- Removable roof over the motor that turns a robot arm's turret. It keeps oily dust off, and comes away so that the motor can be lifted out.
- Datum: turning axis at floor level; X forward, Y up, Z to one side.
- Motor, centred on the axis: brake 96 mm across up to Y 268, encoder 60 mm across up to Y 296. Its cables leave toward -Z, so that side stays open.
- Opening in the turret: X -112 to 70, Y 238 to 296, ending at a cast wall at Z 74.
- That wall has two seats milled at Z 72, with M6 threads at (55, 253) and (-73, 253), reached from the -Z side.
- The shoulder's upright begins at X 72, between Z 0 and 14; its round housing has a radius of 108 mm about (146, 418).
- No load but its own weight and a hand. 300 a year.

The roof has to step over a tall, narrow encoder and meet a cast turret, so I sand-cast it in A356 on end, with one core for the inside. Only the seam, the two holes and their head seats are milled.

The main roof clears the brake by about 10 mm. Over the encoder a raised crown, with a wall of about 5 mm, leaves some 3 mm. Raising the whole roof to that height would only add metal.

The main roof and the crown end at Z 0, over the middle of the motor. Alone they would leave 48 mm of the brake and 30 mm of the encoder out in the dust. So the crown's top runs on toward -Z as a 5 mm plate, from X -55 to 55 and out to Z -55, which is 7 mm past the brake. The side below it stays open for the cables.

The plate lies at Y 300 to 305 where it leaves the crown, and falls 1 mm to its edge, which still clears the encoder by 3 mm. The core runs on beneath it, so that both its faces slope the same way. With draft on each face it would thin to 3 mm at the edge, too little to fill well in sand. A hand that leans on the edge with 200 N bends the root, 4 mm thick and over 80 mm wide, to some 50 MPa, which A356 bears even as cast.

The end at Z 72 closes into a lip, 8 mm thick under the screw heads. Two M6 screws go through it from the open side, along the path that a fitter's key can take. The motor's power plug stands in front of the one at X -73 and has to come off first. The body ends at X 68 and the fin's foot at X 68.5, which leaves 1.5 mm to the opening's edge. A 14 mm fin sweeps up from the roof beside the shoulder's upright.

CAD program (build123d, mm):

```python
"""Motor hood."""

import functools
import math
from collections import namedtuple
from build123d import *

DRAFT, STOCK = 1.5, 3
PITCH = {3: 0.5, 4: 0.7, 5: 0.8, 6: 1, 8: 1.25, 10: 1.5, 12: 1.75, 14: 2, 16: 1.5, 20: 1.5, 25: 1.5}
CLEARANCE = {3: 3.4, 4: 4.5, 5: 5.5, 6: 6.6, 8: 9, 10: 11, 14: 15.5}
DRILL_POINT = 140


def corners(x, y, about=(0, 0)):
    return [(about[0] + i * x, about[1] + j * y) for i, j in ((1, 1), (-1, 1), (-1, -1), (1, -1))]


def belt_path(circles):
    """A closed outline laid anticlockwise round circles (x, y, radius, bow). bow is the radius of the run to the next circle: hollow if positive,
    bulging if negative, straight if left off. A negative radius is an inside corner. Gives (start, end, centre, radius) of each line and arc;
    an arc's radius is positive if it turns left."""
    runs = []
    for (x0, y0, r0, *bow), (x1, y1, r1, *_) in zip(circles, [*circles[1:], circles[0]]):
        a, b = complex(x0, y0), complex(x1, y1)
        span, along = abs(b - a), (b - a) / abs(b - a)
        if bow and bow[0]:
            bow = bow[0]
            forward = ((bow + r0) ** 2 - (bow + r1) ** 2 + span ** 2) / (2 * span)
            centre = a + along * complex(forward, -math.copysign(math.sqrt((bow + r0) ** 2 - forward ** 2), bow))
            runs.append((a + (centre - a) * r0 / (bow + r0), b + (centre - b) * r1 / (bow + r1), centre, -bow))
        else:
            out = along * complex((r0 - r1) / span, -math.sqrt(1 - ((r0 - r1) / span) ** 2))
            runs.append((a + out * r0, b + out * r1, None, 0))
    path = []
    for (x, y, r, *_), before, run in zip(circles, [runs[-1], *runs], runs):
        path += [(before[1], run[0], complex(x, y), r), run]
    return path


def belt(circles):
    with BuildSketch() as sketch:
        with BuildLine():
            for start, end, centre, radius in belt_path(circles):
                if centre is None:
                    Line((start.real, start.imag), (end.real, end.imag))
                else:
                    middle = centre - 1j * radius * (end - start) / abs(end - start)
                    ThreePointArc(*[(p.real, p.imag) for p in (start, middle, end)])
        make_face()
    return sketch.sketch


def inset(circles, by):
    return [(x, y, r - by, *[bow + by if bow else 0 for bow in rest]) for x, y, r, *rest in circles]


def oblong(x0, y0, x1, y1, radius):
    return [(x, y, radius) for x, y in corners((x1 - x0) / 2 - radius, (y1 - y0) / 2 - radius, ((x0 + x1) / 2, (y0 + y1) / 2))]


def drafted(sketch, root, tip, edge=0, draft=DRAFT):
    """A prism that narrows from the level root to the level tip, where its edge is rounded: a boss or, taken away, a pocket."""
    with BuildPart() as prism:
        face = sketch.face()
        extrude(face if face.normal_at().Z > 0 else -face, amount=abs(tip - root), taper=draft)
        if edge:
            fillet(prism.faces().filter_by(Plane.XY).sort_by(Axis.Z)[-1].edges(), edge)
        if tip < root:
            mirror(about=Plane.XY, mode=Mode.REPLACE)
    return prism.part.moved(Pos(0, 0, root))


def slab(sketch, back, parting, front, edge=0, draft=DRAFT):
    """A plate with draft both ways from its parting."""
    return [drafted(sketch, parting, level, edge, draft) for level in (back, front)]


def turned(points, axis=Axis.Z, rounded=()):
    """A solid of revolution from (radius, height) points; rounded lists (point, radius) of its blended corners."""
    with BuildPart() as solid:
        with BuildSketch(Plane.XZ if axis == Axis.Z else Plane.XY) as section:
            Polygon(*points, align=None)
            for point, radius in rounded:
                fillet(min(section.vertices(), key=lambda v: math.dist((v.X, v.Y), point)), radius)
        revolve(axis=axis)
    return solid.part


Bore = namedtuple("Bore", "way level spots d depth lead over inner", defaults=(0, 0, 0))
Hole = namedtuple("Hole", "way level spots d depth blind", defaults=(False,))
Pocket = namedtuple("Pocket", "way level outline depth over", defaults=(0,))
WAYS = {"+X": (1, 0, 0), "-X": (-1, 0, 0), "+Y": (0, 1, 0), "-Y": (0, -1, 0), "+Z": (0, 0, 1), "-Z": (0, 0, -1)}


def point(way, level, spot):
    k = "XYZ".index(way[1])
    return Vector(*spot[:k], level, *spot[k:])


def places(way, level, spots):
    return [Location(Plane(point(way, level, spot), (0, 1, 0) if way[1] == "X" else (1, 0, 0), WAYS[way])) for spot in spots]


def facing(way, level, spots, d, inner=0, over=STOCK + 2):
    return Bore(way, level, spots, d, 0, 0, over, inner)


def drilled_depth(hole):
    """How deep the tap drill's full diameter goes."""
    return hole.depth + (0 if hole.through else 2 * PITCH[hole.d])


def cutter(feature):
    """What a round feature takes away, with its face at z = 0."""
    r, depth = feature.d / 2, feature.depth
    tip = lambda radius: radius / math.tan(math.radians(DRILL_POINT / 2))
    if isinstance(feature, Bore):
        lead, inner = feature.lead, feature.inner / 2
        mouth = [(r, -lead), (r + lead, 0), (inner, 0)] if lead else [(r, feature.over), (inner, feature.over)]
        return turned([(inner, -depth), (r, -depth), *mouth])
    if isinstance(feature, Hole):
        return turned([(0, -depth - tip(r) * feature.blind), (r, -depth), (r, 0), (0, 0)])
    if feature.through:
        return turned([(0, -depth), (r, -depth), (r, 0), (0, 0)])
    core, drilled = r - PITCH[feature.d] / 2, drilled_depth(feature)
    return turned([(0, -drilled - tip(core)), (core, -drilled), (core, -depth), (r, -depth), (r, 0), (0, 0)])


def machine(*features):
    """Cuts the features of one set-up from the piece that is being built."""
    tools = []
    for feature in features:
        if isinstance(feature, Pocket):
            plane = {"X": Plane.YZ.offset(feature.level), "Y": Plane.XZ.offset(-feature.level), "Z": Plane.XY.offset(feature.level)}[feature.way[1]]
            out = Vector(WAYS[feature.way])
            floor = (plane * belt(feature.outline)).moved(Pos(out * -feature.depth))
            tools.append(extrude(floor, amount=feature.depth + feature.over, dir=out, mode=Mode.PRIVATE))
        else:
            tool = cutter(feature)
            tools += [tool.moved(place) for place in places(feature.way, feature.level, feature.spots)]
    add(tools, mode=Mode.SUBTRACT)


HOOD = [(96, 180, 8), (96, 250, 8), (45, 280, 8), (-45, 280, 8), (-96, 250, 8), (-96, 180, 8)]
HOOD_ROOM = [(88, 238, 6), (37, 272, 6), (-44, 272, 6), (-79, 252, 6), (-84, 238, 6)]
HOOD_OPENING = oblong(-112, 238, 70, 296, 4)
HOOD_SEAM = 72
HOOD_SCREWS = [(55, 253), (-73, 253)]
UPRIGHT_FRONT = 14
HOOD_ROOF = [(64, 249, 4), (64, 275, 4), *inset(HOOD[2:5], -1.5)]
HOOD_FIN = [(-42, 278, 6), (64, 272, 4.5), (64, 339, 4.5, 110), (40, 375, 4.5, 135)]
HOOD_LIP = 8
HOOD_CROWN, HOOD_CROWN_FRONT = [(-42, 274, 6), (60, 274, 5), (27, 293, 11), (-27, 293, 11)], 42  # the step in the roof, over the J1 encoder
HOOD_CROWN_ROOM = [(-30, 256, 6), (72, 256, 6), (28, 293, 6), (-27, 293, 6)]
HOOD_EAVES, HOOD_EAVES_EDGE = oblong(-55, 290, 55, 305, 4), -55  # the plate over the motor's open half; the core takes away all but its top 5 mm
HOOD_EAVES_ROOM = oblong(-60, 245, 60, 300, 4)
HOOD_END = Pocket("+Z", HOOD_SEAM, inset(HOOD_OPENING, -2), 0, STOCK + 1)
HOOD_HOLES = Hole("+Z", HOOD_SEAM, HOOD_SCREWS, CLEARANCE[6], HOOD_LIP + STOCK + 1)
HOOD_HEAD_SEATS = facing("-Z", HOOD_SEAM - HOOD_LIP, HOOD_SCREWS, 12)


@functools.cache
def motor_hood_outside():
    with BuildPart() as hood:
        add(drafted(belt(HOOD_ROOF), 0, HOOD_SEAM + STOCK, draft=1.1))
        add(drafted(belt(HOOD_CROWN), 0, HOOD_CROWN_FRONT, 3, 1.1))
        add(drafted(belt(HOOD_FIN), 0, UPRIGHT_FRONT, 3))
        add(drafted(belt(HOOD_EAVES), 0, HOOD_EAVES_EDGE, 2, 1.1))
    return hood.part


@functools.cache
def motor_hood_core():
    with BuildPart() as core:
        add(slab(belt(HOOD_ROOM), -24, 0, HOOD_SEAM - HOOD_LIP - 2, 3, 1.1))
        add(slab(belt(HOOD_CROWN_ROOM), -24, 0, HOOD_CROWN_FRONT - 6, 3, 1.1))
        add(drafted(belt(HOOD_EAVES_ROOM), 0, HOOD_EAVES_EDGE - 24, draft=1.1))  # with its print beyond the plate's edge
    return core.part


with BuildPart() as hood:
    add(motor_hood_outside())
    add(motor_hood_core(), mode=Mode.SUBTRACT)
    machine(HOOD_END, HOOD_HOLES, HOOD_HEAD_SEATS)

result = hood.part
```
